A log grapple's rotator hangs under a horizontal plate, which joins it to the loader's hitch plate; we need 300 of these horizontal plates a year, for outdoor use. Measured from the rotator's axis and the plate's underside, the rotator offers ten M10 threads on a 145 mm circle, the first straight toward the hitch; the hitch plate's face meets the underside 150 mm behind the axis and leans forward over it, 44 degrees from the vertical; and two 10 mm gussets stand on top, front to back, their outer feet 134 mm to each side. The joint carries 10 kN hanging and a 5 kN m tilt in any direction.

The tilt sets the thickness. When it acts sideways, each gusset's foot reacts with 5,000 / 268 = 18.7 kN, one up and one down. The foot that pulls up also holds half the hanging load, 5 kN. Its 23.7 kN act 65 mm outside the nearest bolts, and bend the plate there with 1.54 kN m. Across the 250 mm or so left beside the holes, a 15 mm plate sees 1.54 kN m / (250 × 15² / 6) = 164 MPa, which leaves room in S355 for the peaks at single bolts. A 10 mm plate would see about 370 MPa, and yield.

It is laser cut from S355, which welds readily to the hitch. The ten 11 mm holes are drilled in a jig, to fit the rotator's circle.

The width is 280 mm, so 6 mm remains outside each gusset's foot for a weld. The back edge is ground to the hitch plate's 44 degree lean, so that it lies flat against it. A 2 mm upright land stays at the bottom, because a feather edge would burn away in welding. The front corners are rounded to 10 mm. Four spare 9 mm holes lie in the front half.

CAD program (FreeCAD, mm):

```python
"""Shelf."""

import math
import FreeCAD as App
import Part
from FreeCAD import Vector


def polar(radius, angle):
    return radius * math.cos(math.radians(angle)), radius * math.sin(math.radians(angle))


def tan(angle):
    return math.tan(math.radians(angle))


TOP_BOLTS = 10
TOP_BOLT_R = 72.5
TOP_BOLT_HOLE = 11
SHELF_T, SHELF_W, SHELF_FRONT, SHELF_BACK, SHELF_CORNER = 15, 280, -147, 150, 10
SHELF_HOLE, SHELF_HOLES = 9, [(-116, -125), (0, -125), (116, -125), (-70, -68)]
HITCH_LEAN = 44
TOP_BOLT_AT = [polar(TOP_BOLT_R, 90 + 360 * k / TOP_BOLTS) for k in range(TOP_BOLTS)]
SHELF_LAND = 2

back = SHELF_BACK - SHELF_LAND * tan(HITCH_LEAN)
side = [
    (SHELF_FRONT, 0),
    (back, 0),
    (back, SHELF_LAND),
    (SHELF_BACK - SHELF_T * tan(HITCH_LEAN), SHELF_T),  # bevel against the hitch plate
    (SHELF_FRONT, SHELF_T),
]
points = [Vector(-SHELF_W / 2, y, z) for y, z in side]
shelf = Part.Face(Part.makePolygon(points + points[:1])).extrude(Vector(SHELF_W, 0, 0))

corners = [
    e for e in shelf.Edges
    if abs(e.CenterOfMass.y - SHELF_FRONT) < 0.01 and abs(e.BoundBox.ZLength - SHELF_T) < 0.01
]
shelf = shelf.makeFillet(SHELF_CORNER, corners)

holes = [Part.makeCylinder(TOP_BOLT_HOLE / 2, SHELF_T + 2, Vector(x, y, -1)) for x, y in TOP_BOLT_AT]
holes += [Part.makeCylinder(SHELF_HOLE / 2, SHELF_T + 2, Vector(x, y, -1)) for x, y in SHELF_HOLES]
shelf = shelf.cut(holes)

result = shelf
Part.show(result)
```
